Lower body half of a quadcopter; 70,000 a year, damp nights. Millimetres, z from the floor, origin on the centre line.
- Upper half: seam z 71; hub R38 with a spine 16 wide out to x 40.9, diagonal arms 15 wide, R12.7 pods 110.3 out; M2 at (±16.2, ±27.4) and 8.8 either side of pod centres.
- Battery: 35 × 42 at z 87.4, 0.5° taper, R10, centred x −3.5, base z 28.4; grips 15 wide at x 1.
- Motors: hang from z 63.2; four M2 on 12 diameter; plug 2 × 8.8.
- Speed controllers: 55 × 12, centred 69.5 out, underside z 70.
- Flight-board dampers: (±11, ±15), z 17.2–25.7.
- Aerial carrier: keeps the dampers on; seats at z 15.9, M2 on the dampers' centres.
- Lamp plate: z 57.6, M2 at (±27.6, 0); sinks 24 wide rise at y ±25.5–36.1.
- Cup: bore R37 at z 60, bead R35.7 at z 53.9.
- USB-C: −x side, z 65; board z 62.4, M2 at (−29.5, ±8.3).
- Leads through the deck: harness at (18.4, 0), receiver's ribbon at (21.6, 0), USB board's at (−27, −15.3).
- Lid latch: rails at y ±2.4–3.7, underside z 71.1, stop at x −22.4; spring 3.2 across at z 74.8.
- Guard: M2 at (0, ±41), z 68.2.
- Each pod: 2.2 N thrust, 11 N landing.

So many neighbours at fixed places call for one injection moulding, in PA6-GF30, which carries the screws and stands the motors' warmth.

It parts at the seam. The arms are troughs with 1.2 mm walls and 2° of side draft. The battery well runs through the deck as a deep cup with 1.1 mm walls (above the deck, 1.4 falling to 1.0 at the top), tapered like the battery, and leaves it about 0.4 mm of play a side. Four posts under its floor carry the dampers, so the flight board needs no bracket. A 5 mm hole drains the well. The battery's flat base rests on it and alone would cover it, so a groove 3 mm wide and 0.5 mm deep runs through the hole along x, past the battery's base to within 0.3 mm of the walls. It leaves 0.7 mm of floor. The water then drips onto the flight board, 4.7 mm below, so that board must have a conformal coating.

Each pod has a 1.6 mm floor for the motor screws and a 3 × 10 mm slot that passes the plug. Corner ribs cradle the speed controllers.

Four spring hooks under the deck take the cup's bead. Windows behind them let the mould form the barbs without slides. Only the USB opening, which faces sideways, needs one. Its outer recess is 12.8 × 6.8 mm, for the body of a plug. Above the guard's two seats the upper mould half forms the hub's wall, which leans out toward the seam and would catch it by 0.05 mm. The wall is therefore cut back there, by 0.05 mm at the seat and 0.15 mm at the seam, and so leans in by 1°. The cut widens from 6.7 mm at the seat, itself 6.4 mm wide, to 7.2 mm at the seam, so that the mould halves close on a slope.

The model, in FreeCAD:

```python
"""Lower frame."""

import math

import FreeCAD as App
import Part
from FreeCAD import Vector

MOTOR_AT = 78  # x and y of each rotor axis
ARM_ANGLES = (-45, 45, 135, 225)
ARM_L = MOTOR_AT * math.sqrt(2)
SKIRT_Z = 60
SEAM_Z = 71
HUB_R, HUB_WALL, WALL, DRAFT = 38, 1.4, 1.2, 1
ARM_W = 15
ARM_BOTTOM = 64.5
ARM_BELLY = 5
ARM_BLEND = 3
POD_R = 12.7
POD_BOTTOM = 62
DECK_Z = 79.5  # underside of the upper deck
SPINE_X, SPINE_W, SPINE_TOP = 40.8, 16, 80.6
BOSS_D, PILOT_D, CLEAR_D, HEAD_ROOM_D = 4.2, 1.6, 2.3, 4.4  # for 2 mm thread-forming screws
HUB_SCREWS = [(x, y) for x in (-16.2, 16.2) for y in (-27.4, 27.4)]
HUB_SCREW_Z, HUB_BOSS_Z = 68.6, 70
POD_SCREW_AT, POD_SCREW_Z = 8.8, 72.3  # under the guard's caps
USB_Z, USB_W, USB_H = 65, 10, 4.4  # opening for a USB Type-C receptacle, 8.94 x 3.26
USB_FACE_X, USB_FACE_W, USB_FACE_H = -37.5, 12.8, 6.8  # flat for a Type-C plug's body, 12.35 x 6.5
PACK_X, PACK_L, PACK_W, PACK_R, PACK_PLAY, PACK_DRAFT = -3.5, 35, 42, 10, 0.3, 0.5
WELL_FLOOR = 28.4
WELL_WALL, WELL_WINDOW_Z, WELL_VENT_D = 1.1, 70, 5
WELL_GROOVE_W, WELL_GROOVE_H = 3, 0.5  # leads water under the pack to the vent
STACK_POSTS = [(x, y) for x in (-11, 11) for y in (-15, 15)]
DAMPER_TOP, STACK_Z, POST_TIP, POST_TIP_D = 25.7, 17.2, 15.9, 3.4
LAMP_SCREWS = [(-27.6, 0), (27.6, 0)]
LEADS_X = 22.6
SPREADER_TOP = SKIRT_Z - 2.4
FINS, FIN_T, FIN_PITCH, FIN_TIP_R = 12, 0.9, 2.1, 36.1  # as fine as the extrusion die allows
SINK_W = (FINS - 1) * FIN_PITCH + FIN_T
SINK_PORTS = [(-10, 27.2), (10, 27.2)]
SINK_PORT_D = 3.4
CUP_R = 37.8
CUP_WALL = 0.8
BEAD_Z = 53.9
BEAD_RAMP = 35
HOOK_ANGLES, HOOK_ARC, HOOK_R, BARB_R, BARB_Z = ARM_ANGLES, 12, 35.1, 36.25, BEAD_Z - 0.85
STRUT_SCREW_Y, STRUT_SEAT_Z, STRUT_SEAT_T = 41, 68.2, 1.6  # under each strut's root
MOTOR_Z, MOTOR_FLOOR = 63.2, 1.6  # the motor's mounting face in the pod
MOTOR_PCD = 12
POD_SLOT_X, POD_SLOT_L, POD_SLOT_W = -8.4, 3, 10  # passes the plug on the motor's leads, 2 x 8.8
BELL_D = 23
LATCH_RAIL_Y = 2.4
SPRING_D = 3.2
SPRING_Z = 74.8
SPRING_TO = -24
WELL_BACK = PACK_X - PACK_L / 2 - PACK_PLAY - WELL_WALL
GRIP_X = 1
GRIP_W = 15
ESC_AT = 69.5
ESC_L = 55
ESC_W = 12
ESC_Z = 70
PORT_Z = 62.4
PORT_SCREWS = [(-29.5, -8.3), (-29.5, 8.3)]
PORT_PLUG = (-27, -15.3)

ORIGIN, X, Y, Z = Vector(0, 0, 0), Vector(1, 0, 0), Vector(0, 1, 0), Vector(0, 0, 1)


def bent(points, u=X, v=Y, start=ORIGIN):
    """A closed wire through (u, v) points; a third number rounds that corner."""
    spots = [start + u * p[0] + v * p[1] for p in points]
    count = len(spots)
    ends, arcs = [], []
    for k, (p, here) in enumerate(zip(points, spots)):
        if len(p) < 3:
            ends.append((here, here))
            arcs.append([])
            continue
        back = (spots[k - 1] - here).normalize()
        on = (spots[(k + 1) % count] - here).normalize()
        half = back.getAngle(on) / 2
        a = here + back * (p[2] / math.tan(half))
        b = here + on * (p[2] / math.tan(half))
        middle = here + (back + on).normalize() * (p[2] / math.sin(half) - p[2])
        ends.append((a, b))
        arcs.append([Part.Arc(a, middle, b).toShape()])
    edges = []
    for k in range(count):
        edges += arcs[k] + [Part.LineSegment(ends[k][1], ends[(k + 1) % count][0]).toShape()]
    return Part.Wire(edges)


def lean(height, angle=DRAFT):
    return abs(height) * math.tan(math.radians(angle))


def turned(points, arc=360):
    """An (r, z) outline turned about z; less than a full turn lies evenly about +x."""
    solid = Part.Face(bent(points, X, Z)).revolve(ORIGIN, Z, arc)
    return solid.rotated(ORIGIN, Z, -arc / 2) if arc < 360 else solid


def along(points, x0, x1):
    """A (y, z) outline drawn out from x0 to x1."""
    return Part.Face(bent(points, Y, Z, Vector(x0, 0, 0))).extrude(Vector(x1 - x0, 0, 0))


def pin(d, root, tip, at=(0, 0), draft=0.5):
    """A boss or a core pin along z, d across at its tip."""
    base, way = Vector(at[0], at[1], root), Vector(0, 0, math.copysign(1, tip - root))
    if not draft:
        return Part.makeCylinder(d / 2, abs(tip - root), base, way)
    return Part.makeCone(d / 2 + lean(tip - root, draft), d / 2, abs(tip - root), base, way)


def rib(x0, x1, y0, y1, root, tip, draft=0.5, r=0):
    """A block along z with these sizes at its root, narrowing to its tip; r rounds its corners."""
    sections = []
    for z, inset in ((root, 0), (tip, lean(tip - root, draft))):
        left, right, front, rear = x0 + inset, x1 - inset, y0 + inset, y1 - inset
        corners = [(x, y, r - inset) if r else (x, y) for x, y in ((left, front), (right, front), (right, rear), (left, rear))]
        sections.append(bent(corners, start=Vector(0, 0, z)))
    return Part.makeLoft(sections, True, True)


def rounded(x, long, wide, r, root, tip, draft=0.5, grow=0):
    """A rib centred on (x, 0), grown all round."""
    return rib(x - long / 2 - grow, x + long / 2 + grow, -wide / 2 - grow, wide / 2 + grow, root, tip, draft, r + grow)


def around(shape, angles):
    return [shape.rotated(ORIGIN, Z, a) for a in angles]


def at_pods(*shapes):
    """Shapes drawn about a rotor axis, +x pointing outward, placed on all four."""
    return [c for s in shapes for c in around(s.translated(Vector(ARM_L, 0, 0)), ARM_ANGLES)]


def both_sides(shape):
    return [shape, shape.mirror(ORIGIN, Y)]


def arm_section(arm_z, corner, wall):
    half = ARM_W / 2 - wall
    narrow = half - lean(arm_z - SEAM_Z, 2)
    return [(-half, SEAM_Z), (half, SEAM_Z), (narrow, arm_z, corner - wall), (-narrow, arm_z, corner - wall)]


def airframe(hub_z, arm_z, pod_z, corner, wall=0):
    """Hub, arms and pods from the seam to these heights; with a wall, the room inside them."""
    hub_r, pod_r = HUB_R - wall * HUB_WALL / WALL, POD_R - wall
    hub = turned([(0, SEAM_Z), (hub_r, SEAM_Z), (hub_r - lean(hub_z - SEAM_Z), hub_z, 0.4), (0, hub_z)]).rotated(ORIGIN, Z, 180)
    body = hub.fuse(around(along(arm_section(arm_z, corner, wall), 0, ARM_L), ARM_ANGLES)).removeSplitter()
    if not wall:
        # Where the arms meet the hub's wall
        roots = []
        for e in body.Edges:
            c = e.CenterOfMass
            if abs(math.hypot(c.x, c.y) - HUB_R) < 0.3 and arm_z - 0.1 < c.z < SEAM_Z - 0.1 and abs(c.y) > 1:
                roots.append(e)
        body = body.makeFillet(ARM_BLEND, roots)
    body = body.fuse(at_pods(turned([(0, SEAM_Z), (pod_r, SEAM_Z), (pod_r - lean(pod_z - SEAM_Z, 2), pod_z, 0.4), (0, pod_z)]))).removeSplitter()
    spine_z = SKIRT_Z + wall * 1.25
    spine = rib(HUB_R - 6, SPINE_X + lean(SPINE_TOP - SEAM_Z, 0.5) - wall, -SPINE_W / 2 + wall, SPINE_W / 2 - wall, SEAM_Z, spine_z, r=1)
    return body.fuse(spine).removeSplitter()


def pack_way(root, tip, grow=0):
    """The room that the pack slides in, widest at its root."""
    return rounded(PACK_X, PACK_L, PACK_W, PACK_R, root, tip, PACK_DRAFT, PACK_PLAY + grow - lean(DECK_Z - root, PACK_DRAFT) * math.copysign(1, DECK_Z - root))


def esc_corners(start, end, root, corner, tip):
    """Ribs on the arms' walls at the four corners of each speed controller, from start to end outside its ends."""
    within = along(arm_section(root + WALL / 2, corner, WALL / 2), 0, ARM_L)
    ribs = []
    for s in (-1, 1):
        x0, x1 = sorted((ESC_AT + s * (ESC_L / 2 + start), ESC_AT + s * (ESC_L / 2 + end)))
        ribs.append(rib(x0, x1, ESC_W / 2 - 1.1, ARM_W / 2, root, tip).common(within))
    return [c for r in ribs for side in both_sides(r) for c in around(side, ARM_ANGLES)]


def usb_opening(length=10):
    slots = []
    for x, wide, high in ((-HUB_R + 3, USB_W, USB_H), (USB_FACE_X, USB_FACE_W, USB_FACE_H)):
        r = high / 2
        y = wide / 2 - r
        low, top = USB_Z - r, USB_Z + r
        slot = Part.Wire([
            Part.LineSegment(Vector(x, -y, low), Vector(x, y, low)).toShape(),
            Part.Arc(Vector(x, y, low), Vector(x, y + r, USB_Z), Vector(x, y, top)).toShape(),
            Part.LineSegment(Vector(x, y, top), Vector(x, -y, top)).toShape(),
            Part.Arc(Vector(x, -y, top), Vector(x, -y - r, USB_Z), Vector(x, -y, low)).toShape(),
        ])
        slots.append(Part.Face(slot).extrude(Vector(-length, 0, 0)))
    return slots


def cup_hook():
    """A spring hook under the deck; its barb passes the bead in the cup."""
    return turned([(HOOK_R - 1.2, SKIRT_Z + 0.3), (HOOK_R, SKIRT_Z + 0.3), (HOOK_R + 0.06, BARB_Z + (BARB_R - HOOK_R - 0.06) / lean(1, BEAD_RAMP)), (BARB_R, BARB_Z), (BARB_R, BARB_Z - 0.5),
                   (HOOK_R, BARB_Z - 2.8), (HOOK_R - 1, BARB_Z - 2.8)], HOOK_ARC)


def hook_window():
    """Lets the mould reach the back of a hook's barb."""
    return turned([(HOOK_R, SKIRT_Z - 1), (BARB_R + 0.1, SKIRT_Z - 1), (BARB_R + 0.15, SKIRT_Z + 2), (HOOK_R, SKIRT_Z + 2)], HOOK_ARC + 2)


def sink_way(root, tip, grow, draft):
    """The opening in the lower deck that a heat sink stands in."""
    near = SINK_PORTS[0][1] - SINK_PORT_D / 2
    way = rib(-SINK_W / 2 - grow, SINK_W / 2 + grow, near - grow, HUB_R + 2, root, tip, draft)
    return way.common(pin(2 * FIN_TIP_R + 0.5, SKIRT_Z + 4, SKIRT_Z - 1))


def make_lower_frame():
    deck_top, under = SKIRT_Z + WALL, WELL_FLOOR - WALL
    frame = airframe(SKIRT_Z, ARM_BOTTOM, POD_BOTTOM, ARM_BELLY)
    frame = frame.cut(airframe(deck_top, ARM_BOTTOM + WALL, MOTOR_Z + MOTOR_FLOOR, ARM_BELLY, WALL))

    # Battery well, with a window for each of the pack's latches
    frame = frame.fuse(pack_way(SKIRT_Z + 0.5, under, WELL_WALL)).removeSplitter()
    frame = frame.fuse(rounded(PACK_X, PACK_L, PACK_W, PACK_R, SKIRT_Z + 0.5, DECK_Z - 0.2, PACK_DRAFT, PACK_PLAY + WELL_WALL + 0.1)).removeSplitter()
    frame = frame.cut([pack_way(DECK_Z + 1, WELL_FLOOR), pin(WELL_VENT_D, WELL_FLOOR + 1, under - 1, (PACK_X, 0), 0)])
    frame = frame.cut(rounded(PACK_X, PACK_L - 0.8, WELL_GROOVE_W, 0, WELL_FLOOR + 1, WELL_FLOOR - WELL_GROOVE_H))
    frame = frame.cut(rounded(GRIP_X, GRIP_W + 1.4, PACK_W + 6, 0.5, DECK_Z + 1, WELL_WINDOW_Z))

    # Posts for the flight board's dampers; their tips locate the aerials' carrier
    frame = frame.fuse([pin(d, under + 0.3, tip, at) for at in STACK_POSTS for d, tip in ((BOSS_D, STACK_Z), (POST_TIP_D, POST_TIP))]).removeSplitter()
    frame = frame.fuse([rib(x - a, x + a, y - b, y + b, under + 0.3, DAMPER_TOP) for x, y in STACK_POSTS for a, b in ((3.1, 0.5), (0.5, 3.1))]).removeSplitter()
    frame = frame.cut([pin(PILOT_D, POST_TIP - 1, STACK_Z + 6.5, at) for at in STACK_POSTS])

    # Towers for the four hub screws
    frame = frame.fuse([pin(HEAD_ROOM_D + 2, SKIRT_Z + 0.5, SEAM_Z, at) for at in HUB_SCREWS]).removeSplitter()
    for d, root, tip in ((HEAD_ROOM_D - 0.1, SKIRT_Z - 1, HUB_SCREW_Z), (CLEAR_D, SKIRT_Z, SEAM_Z), (BOSS_D + 0.2, SEAM_Z + 1, HUB_BOSS_Z)):
        frame = frame.cut([pin(d, root, tip, at) for at in HUB_SCREWS])

    # Seats for the guard's struts
    frame = frame.fuse(both_sides(rib(-3.2, 3.2, HUB_R - 1.2, STRUT_SCREW_Y + 2.6, STRUT_SEAT_Z, STRUT_SEAT_Z - STRUT_SEAT_T, 1, 1))).removeSplitter()
    frame = frame.cut(both_sides(pin(CLEAR_D, STRUT_SEAT_Z - 2, SEAM_Z, (0, STRUT_SCREW_Y), 0)))
    # Above them the hub's wall leans in toward the seam, to release the upper mould half
    relief = rib(-3.7, 3.7, HUB_R - 2, HUB_R + 1, SEAM_Z + 1, STRUT_SEAT_Z, 5)
    relief = relief.cut(pin(2 * (HUB_R - 0.15 - lean(2)), STRUT_SEAT_Z - 1, SEAM_Z + 2, draft=DRAFT))
    frame = frame.cut(both_sides(relief))

    # Spigot and hooks for the lamp cup
    fit = CUP_R - CUP_WALL - 0.15
    spigot = [(fit - 1.3, SKIRT_Z + 0.3), (fit, SKIRT_Z + 0.3), (fit - 0.08, SKIRT_Z - 2), (fit - 0.4, SKIRT_Z - 2.6), (fit - 1.25, SKIRT_Z - 2.6)]
    frame = frame.fuse(around(turned(spigot, 40), (0, 180)) + around(turned(spigot, 12), (-119, -61, 61, 119))).removeSplitter()
    frame = frame.cut(around(hook_window(), HOOK_ANGLES))
    frame = frame.fuse(around(cup_hook(), HOOK_ANGLES)).removeSplitter()

    # The lamp's two bosses, and the heat sinks' openings with their lead-in
    frame = frame.fuse([pin(BOSS_D, PORT_Z - 0.5, SPREADER_TOP, at) for at in LAMP_SCREWS]).removeSplitter()
    frame = frame.cut([pin(PILOT_D, PORT_Z, SPREADER_TOP, at) for at in LAMP_SCREWS])
    frame = frame.cut(both_sides(sink_way(deck_top + 1, SKIRT_Z - 0.01, 0.3, 0.5)) + both_sides(sink_way(SKIRT_Z - 0.1, SKIRT_Z + 0.8, 0.7, 30)))

    # Ways through the deck: harness and receiver lead, port lead
    frame = frame.cut(rib(LEADS_X - 6.2, LEADS_X + 1.6, -9, 9, deck_top + 1, SKIRT_Z - 0.01, r=2))
    frame = frame.cut(rib(PORT_PLUG[0] - 3.4, PORT_PLUG[0] + 4, PORT_PLUG[1] - 3.8, PORT_PLUG[1] + 3.8, deck_top + 1, SKIRT_Z - 0.01, r=2))

    # USB port, the bosses of its board, the rests of the latch's rails and the cradle of its spring
    frame = frame.cut(usb_opening())
    frame = frame.fuse([pin(BOSS_D, PORT_Z, SPREADER_TOP, at) for at in PORT_SCREWS]).removeSplitter()
    frame = frame.cut([pin(PILOT_D, PORT_Z + 1, SPREADER_TOP, at) for at in PORT_SCREWS])
    frame = frame.fuse(both_sides(rib(WELL_BACK - 3.1, WELL_BACK + 0.4, LATCH_RAIL_Y - 0.4, LATCH_RAIL_Y + 0.8, SKIRT_Z + 0.5, SEAM_Z))).removeSplitter()
    frame = frame.fuse(rib(WELL_BACK - 3.05, SPRING_TO - 0.25, 0.2 - LATCH_RAIL_Y, LATCH_RAIL_Y - 0.2, SKIRT_Z + 0.5, SPRING_Z - SPRING_D / 2 - 0.1)).removeSplitter()

    # Cradles of the speed controllers
    frame = frame.fuse(esc_corners(-2.6, 0.5, ARM_BOTTOM, ARM_BELLY, ESC_Z)).removeSplitter()
    frame = frame.fuse(esc_corners(0.15, 1.4, ARM_BOTTOM, ARM_BELLY, SEAM_Z)).removeSplitter()

    # Pods: the motor's seat, screw holes, shaft relief and wire slot, and two bosses
    frame = frame.fuse(at_pods(*both_sides(rib(-BOSS_D / 2, BOSS_D / 2, POD_SCREW_AT - BOSS_D / 2, POD_R - 0.6, MOTOR_Z + 1, SEAM_Z, r=1.2)))).removeSplitter()
    frame = frame.cut(at_pods(pin(BELL_D - 0.6, POD_BOTTOM - 1, MOTOR_Z, draft=2), pin(5.4, SEAM_Z, MOTOR_Z - 1), rounded(POD_SLOT_X, POD_SLOT_L, POD_SLOT_W, 1, MOTOR_Z + 3, MOTOR_Z - 1),
                              *around(pin(CLEAR_D - 0.1, MOTOR_Z + 3, MOTOR_Z - 1, (MOTOR_PCD / 2, 0)), ARM_ANGLES),
                              *both_sides(pin(PILOT_D, SEAM_Z + 1, POD_SCREW_Z - 6.9, (0, POD_SCREW_AT)))))
    return frame.removeSplitter()


result = make_lower_frame()
Part.show(result)
```
